One jaw of an air gripper carries both a feeler blade and the sensor that watches it. Origin at its pivot, a 2 mm dowel; x outward, y rearward, tip at y -18, all with the jaw shut. The jaw swings 11.5° in a 3.1 mm fork, from a stop at x 1, y 4 to a facing jaw at x -5 with 90° teeth of 0.8 mm pitch; their heels mesh by a half-thickness cog and ledge at x -5, y -1.1.

The 1.21 mm blade turns on a 1 mm pin at (0, -4.2), stops on another at (-3.35, -11.05), and has a 1.4 mm spring behind it. Both pins are knurled to 1.1 mm at the upper end, which is pressed into the jaw. The sensor, 3 mm across and 12 mm long, leans 20° inward toward the tip, with its face at (0.8, -11.2); it must slide for setting, then lock, with its lamp in view. A piston pushes outward with 17 N at y 7.8, and a 2.25 mm spring with 6 N at (-1.4, -5). Bumps reach 50 N at the tip. Yearly need: 1,000.

Sensor and blade must keep their places to a tenth of a millimetre, so jaw and holder are one piece, milled from 7075-T6 plate for the bumps and hard anodised. The flank leans 20°, parallel to the sensor, so the slot, both spring pockets and the lamp window are square to it and are cut on an angle plate.

The holder is 12 mm long, 4.5 mm high and 5 mm thick, against 3 mm for the jaw. Its 3.07 mm bore lets the barrel slide, and a 0.3 mm lip at the front stops it short of the blade. The outer wall is nearly 1.6 mm, about four threads for an M2 set screw; a second screw enters through a chamfer. A countersunk 2 mm window shows the lamp.

The blade's slot is 1.32 mm wide, which leaves about 0.09 mm of play after coating and 0.84 mm of jaw on each side. A 1.6 mm bore widens the slot where the blade's spring sits. The 2.4 mm return spring pocket is countersunk. Cog, ledge and tail crown serve the heel and piston.

CAD program (CadQuery, mm):

```python
"""Sensor jaw."""

from math import cos, radians, sin, tan
import cadquery as cq

LEAD_IN = 0.3
DRILL_POINT = 118
STOP_X = 6
PIVOT_X, PIVOT_Y = 5, -2  # this jaw's pivot in the body's frame, whose Y axis runs midway between the two jaws
JAW_T, JAW_L = 3, 18
SWING = 11.5  # degrees from closed to open
EYE_D = 2.07  # reamed and then hard anodised, which leaves 0.04 of play on the greased dowel
FLANK_X, FLANK_ANGLE = 3.4, 20
TAIL_X, TAIL_Y, TAIL_R, TAIL_EDGE = 3.6, 9, 0.8, 0.25  # sunk in the head while the jaws are open
SENSOR_EDGE_FROM = 2.5
SENSOR_TIP_R = 1
TOOTH_PITCH, TOOTH_LAND, TOOTH_COUNT = 0.8, 0.1, 16  # 90 degree teeth that mesh on the middle plane
ROOT_X = -PIVOT_X + TOOTH_PITCH / 4
CREST_X = ROOT_X - (TOOTH_PITCH - TOOTH_LAND) / 2
SENSOR_FIRST_GAP_Y = -JAW_L + TOOTH_PITCH / 4
INSIDE_R = 0.85
TAIL_INNER_X, TAIL_INNER_R = 1.8, 0.3
CROWN, CROWN_R = (1.5, 8), 3  # the piston pushes here
HUB, HUB_R = (-1.3, 1.6), 2
PAD_TOP_Y, PAD_FOOT_Y = 3.2, 1.2  # ends of the pad that meets the body's flat, in the body's frame
GROOVE_WIDTH = 1.6
HEEL_TIP_X, HEEL_ROOT, HEEL_TOP_Y, HEEL_UNDER_Y, HEEL_R = -5.65, (-2.6, 0.3), -0.15, -1.9, 0.3  # it stays clear of the hole through the middle of the gripper's body
COG_Y, COG_R, COG_ROOT_X = -1.04, 0.45, -3.6
LEDGE_Y, LEDGE_ROOT_X, LEDGE_ROOT_R = -1.12, -5, 3  # 0.03 to 0.06 from the cog once anodised: a held sprue has 0.1 of play either way
LAP_GAP = 0.1  # between the two halves
SEAT_ALONG, SEAT_OUT, MOUTH_OUT = 6.35, -2.8, -4.3
POCKET_D, POCKET_MOUTH_D = 2.4, 2.8  # only the sensor jaw's pocket is countersunk
SENSOR_THROAT, TEETH_END_Y = (4.8, 7.35), -5.3  # the sensor jaw's throat: from and to, along the flank
HOLDER_REAR, HOLDER_L, HOLDER_H, HOLDER_T, HOLDER_EDGE = -0.6, 12, 4.5, 5, 0.7
HOLDER_FRONT = HOLDER_REAR + HOLDER_L
HOLDER_STEP = (HOLDER_T - JAW_T) / 2  # a 45 degree ramp leads down from each side of the holder to the jaw
SENSOR_D = 3
SENSOR_OUT = 1.4
SENSOR_BORE_D = 3.07
SENSOR_MOUTH_D = SENSOR_D + 2 * LEAD_IN
LIP_D, LIP_L = 2.8, 0.3  # stops the barrel with the face flush: 0.4 from the flag at rest, 0.2 on a sprue, 0.14 at the feeler's stop
LAMP_ALONG, WINDOW_D, WINDOW_SINK_D = 3.7, 2, 3
SCREW_ALONG = 8.1
SCREW_D = 2
REAR_SCREW_ALONG = 1  # a second one, through the holder's lower chamfer; both threads are plugged for anodising and stay 6H
SLOT_W, SLOT_REAR, SLOT_FLOOR, SLOT_TIP_FLOOR = 1.32, 6.4, -0.45, -0.6  # guides the feeler with 0.09 of play once anodised
FLAG_SLOT_REAR, FLAG_SLOT_FRONT, FLAG_SLOT_OUT = 11, 15, 0.2  # its rear end, under the holder
SLOT_STEPS = [(SLOT_REAR, SLOT_REAR + JAW_L, SLOT_TIP_FLOOR), (SLOT_REAR, FLAG_SLOT_FRONT, SLOT_FLOOR), (FLAG_SLOT_REAR, FLAG_SLOT_FRONT, FLAG_SLOT_OUT)]
EYE_ROOM_STEPS = [(-2.5, -6.35, 0.55), (-2.5, -5.25, 1)]  # room for the feeler's eye, square to the teeth, as (rear y, front y, floor x)
PIN_HOLE_D, PIN_MOUTH_D = 1.05, 1.3  # 1.025 once anodised
FEELER_PIN, STOP_PIN = (0, -4.2), (-3.35, -11.05)
FEELER_SPRING_ALONG, FEELER_POCKET_D = 9.7, 1.6


def turned(point, angle, about=(0, 0)):
    """A point of the XY plane, turned anticlockwise."""
    x, y, c, s = point[0] - about[0], point[1] - about[1], cos(radians(angle)), sin(radians(angle))
    return about[0] + x * c - y * s, about[1] + x * s + y * c


def on_open_jaw(x, y):
    """The open jaw's point that lies at this place of the body."""
    return turned((x - PIVOT_X, y - PIVOT_Y), -SWING)


def on_flank(along, out):
    """The jaw's (x, y) of a place given along the flank and out from it."""
    return turned((FLANK_X + out, -along), -FLANK_ANGLE, (FLANK_X, 0))


def flank_plane(along, out):
    """Parallel to the flank: X toward the tip, Z outward."""
    return cq.Plane((*on_flank(along, out), 0), (*turned((0, -1), -FLANK_ANGLE), 0), (*turned((1, 0), -FLANK_ANGLE), 0))


def sensor_plane(along):
    """Across the sensor's axis: X outward, Z toward the tip."""
    return cq.Plane((*on_flank(along, SENSOR_OUT), 0), flank_plane(0, 0).zDir, flank_plane(0, 0).xDir)


SCREW_PLANES = [flank_plane(SCREW_ALONG, SENSOR_OUT),
                cq.Plane(sensor_plane(REAR_SCREW_ALONG).origin, flank_plane(0, 0).xDir, flank_plane(0, 0).zDir - cq.Vector(0, 0, 1))]
TIP_X = FLANK_X - JAW_L * tan(radians(FLANK_ANGLE))


def rounded_outline(corners):
    """A sketch from corners (x, y, radius)."""
    outline = cq.Sketch().face(cq.Wire.makePolygon([cq.Vector(x, y, 0) for x, y, _ in corners], close=True))
    for x, y, radius in corners:
        if radius:
            outline = outline.reset().vertices(cq.selectors.NearestToPointSelector((x, y, 0))).fillet(radius)
    return outline.reset()


def jaw_outline():
    """The jaw seen along its pivot, before the teeth, the cog and the ledge are cut."""
    pad = [(*on_open_jaw(STOP_X, y), INSIDE_R) for y in (PAD_TOP_Y, PAD_FOOT_Y)]
    heel = [(*HEEL_ROOT, INSIDE_R), (HEEL_TIP_X, HEEL_TOP_Y, HEEL_R), (HEEL_TIP_X, HEEL_UNDER_Y, HEEL_R)]
    throat = [(*on_flank(along, MOUTH_OUT), INSIDE_R) for along in SENSOR_THROAT]
    # The cutter's radius stays at both feet of the holder
    rear_foot = HOLDER_REAR * tan(radians(FLANK_ANGLE))
    flank = [(*on_flank(HOLDER_FRONT, 0), INSIDE_R), (*on_flank(HOLDER_FRONT, HOLDER_H), 0),
             (*on_flank(HOLDER_REAR, HOLDER_H), 0), (*on_flank(HOLDER_REAR, rear_foot), INSIDE_R)]
    inner_edge = [(TAIL_INNER_X, TAIL_Y, TAIL_INNER_R), (*CROWN, CROWN_R), *pad, (*HUB, HUB_R), *heel, *throat, (CREST_X, TEETH_END_Y, 0)]
    return rounded_outline([*inner_edge, (CREST_X, -JAW_L, 0), (TIP_X, -JAW_L, SENSOR_TIP_R), *flank, (TAIL_X, TAIL_Y, TAIL_R)])


def cog_relief():
    """What is cut from the heel's upper half to leave the cog."""
    front, beyond = HEEL_UNDER_Y - 1, HEEL_TIP_X - 1
    outline = rounded_outline([(beyond, 0, 0), (beyond, front, 0), (COG_ROOT_X, front, 0), (COG_ROOT_X, COG_Y, INSIDE_R), (HEEL_TIP_X, COG_Y, COG_R), (HEEL_TIP_X, 0, 0)])
    return cq.Workplane("XY", origin=(0, 0, -LAP_GAP / 2)).placeSketch(outline).extrude(JAW_T)


def ledge_relief():
    """What is cut from the heel's lower half to leave the ledge."""
    return (
        cq.Workplane("XY", origin=(LEDGE_ROOT_X, LEDGE_Y + LEDGE_ROOT_R, LAP_GAP / 2))
        .moveTo(-LEDGE_ROOT_R, -LEDGE_ROOT_R)
        .lineTo(0, -LEDGE_ROOT_R)
        .threePointArc((LEDGE_ROOT_R, 0), (0, LEDGE_ROOT_R))
        .lineTo(-LEDGE_ROOT_R, LEDGE_ROOT_R)
        .close()
        .extrude(-JAW_T)
    )


def heel_chamfers():
    """What the chamfers take off the heel's tip, which leads the jaw into the fork."""
    return (
        cq.Workplane("XZ")
        .pushPoints([(HEEL_TIP_X, JAW_T / 2), (HEEL_TIP_X, -JAW_T / 2)])
        .polygon(4, 2 * LEAD_IN)
        .extrude(JAW_T, both=True)
    )


def tooth_gaps(first_y):
    """The V gaps between the teeth, from the tip inward."""
    reach = (TOOTH_PITCH - TOOTH_LAND / 2) / 2
    gap = cq.Wire.makePolygon([cq.Vector(0, 0, 0), cq.Vector(-reach, reach, 0), cq.Vector(-reach, -reach, 0)], close=True)
    gaps = cq.Sketch().push([(ROOT_X, first_y + k * TOOTH_PITCH) for k in range(TOOTH_COUNT)]).face(gap).reset()
    return cq.Workplane("XY").placeSketch(gaps).extrude(JAW_T, both=True)


def tail_plane(start):
    """Across the tail's outer edge: X outward, Z toward the tail's end."""
    along = cq.Vector(TAIL_X - FLANK_X, TAIL_Y, 0).normalized()
    return cq.Plane(cq.Vector(FLANK_X, 0, 0) + along * start, (along.y, -along.x, 0), along)


def tail_chamfers(start):
    """What the chamfers take off the tail's two outer edges."""
    return (
        cq.Workplane(tail_plane(start))
        .pushPoints([(0, JAW_T / 2), (0, -JAW_T / 2)])
        .polygon(4, 2 * TAIL_EDGE)
        .extrude(JAW_L)
    )


def sunk_bore(plane, diameter, mouth_diameter, depth):
    """A bore along the plane's Z with a countersunk mouth, and the cutter's way in to it."""
    sink = (mouth_diameter - diameter) / 2 / tan(radians(DRILL_POINT / 2))
    mouth = cq.Solid.makeCone(mouth_diameter / 2, diameter / 2, sink, plane.origin, plane.zDir)
    way_in = cq.Workplane(plane).circle(mouth_diameter / 2).extrude(-depth)
    return cq.Workplane(plane).circle(diameter / 2).extrude(depth).union(cq.Workplane(obj=mouth)).union(way_in)


jaw = cq.Workplane("XY").placeSketch(jaw_outline()).extrude(JAW_T / 2, both=True)

# Holder, with chamfered outer edges and a ramp down to each face of the jaw
section = (
    cq.Sketch()
    .push([(HOLDER_H / 2 - SENSOR_OUT, 0)])
    .rect(HOLDER_H, HOLDER_T)
    .reset()
    .vertices(">X")
    .chamfer(HOLDER_EDGE)
    .reset()
    .vertices("<X")
    .chamfer(HOLDER_STEP)
    .reset()
)
jaw = jaw.union(cq.Workplane(sensor_plane(HOLDER_REAR)).placeSketch(section).extrude(HOLDER_L))
jaw = jaw.cut(tooth_gaps(SENSOR_FIRST_GAP_Y)).cut(tail_chamfers(SENSOR_EDGE_FROM))

# Cog, ledge and lead-in of the heel
jaw = jaw.cut(cog_relief()).cut(ledge_relief()).cut(heel_chamfers())

# Eye, and the holes of the feeler's pins
top = cq.Workplane("XY", origin=(0, 0, JAW_T / 2))
bottom = cq.Workplane("YX", origin=(0, 0, -JAW_T / 2))
jaw = jaw.copyWorkplane(top).pushPoints([(0, 0)]).cskHole(EYE_D, EYE_D + 2 * LEAD_IN, 90)
jaw = jaw.copyWorkplane(top).pushPoints([FEELER_PIN, STOP_PIN]).cskHole(PIN_HOLE_D, PIN_MOUTH_D, 90)
jaw = jaw.copyWorkplane(bottom).pushPoints([(0, 0)]).cskHole(EYE_D, EYE_D + 2 * LEAD_IN, 90)

# Pocket of the return spring
jaw = jaw.cut(sunk_bore(flank_plane(SEAT_ALONG, MOUTH_OUT), POCKET_D, POCKET_MOUTH_D, SEAT_OUT - MOUTH_OUT))

# Room for the feeler's eye, its slot, the opening for its flag, and the pocket of its spring
for rear, front, floor in EYE_ROOM_STEPS:
    jaw = jaw.cut(
        cq.Workplane("YZ", origin=(floor, (rear + front) / 2, 0))
        .slot2D(rear - front, GROOVE_WIDTH)
        .extrude(-2 * PIVOT_X)
    )
for rear, front, floor in SLOT_STEPS:
    jaw = jaw.cut(
        cq.Workplane(flank_plane((rear + front) / 2, floor))
        .slot2D(front - rear, SLOT_W)
        .extrude(-2 * PIVOT_X)
    )
jaw = jaw.cut(
    cq.Workplane(flank_plane(FEELER_SPRING_ALONG, SLOT_FLOOR))
    .circle(FEELER_POCKET_D / 2)
    .extrude(-2 * PIVOT_X)
)

# Sensor bore with its lip, set screws, and the window over the sensor's lamp
jaw = jaw.cut(cq.Workplane(sensor_plane(HOLDER_REAR)).circle(LIP_D / 2).extrude(HOLDER_L + INSIDE_R))
jaw = jaw.cut(sunk_bore(sensor_plane(HOLDER_REAR), SENSOR_BORE_D, SENSOR_MOUTH_D, HOLDER_L - LIP_L))
for plane in SCREW_PLANES:
    jaw = jaw.cut(cq.Workplane(plane).circle(SCREW_D / 2).extrude(HOLDER_H))
jaw = (
    jaw.copyWorkplane(cq.Workplane(flank_plane(LAMP_ALONG, HOLDER_H)))
    .pushPoints([(0, 0)])
    .cskHole(WINDOW_D, WINDOW_SINK_D, 90, HOLDER_H - SENSOR_OUT)
)

result = jaw
```
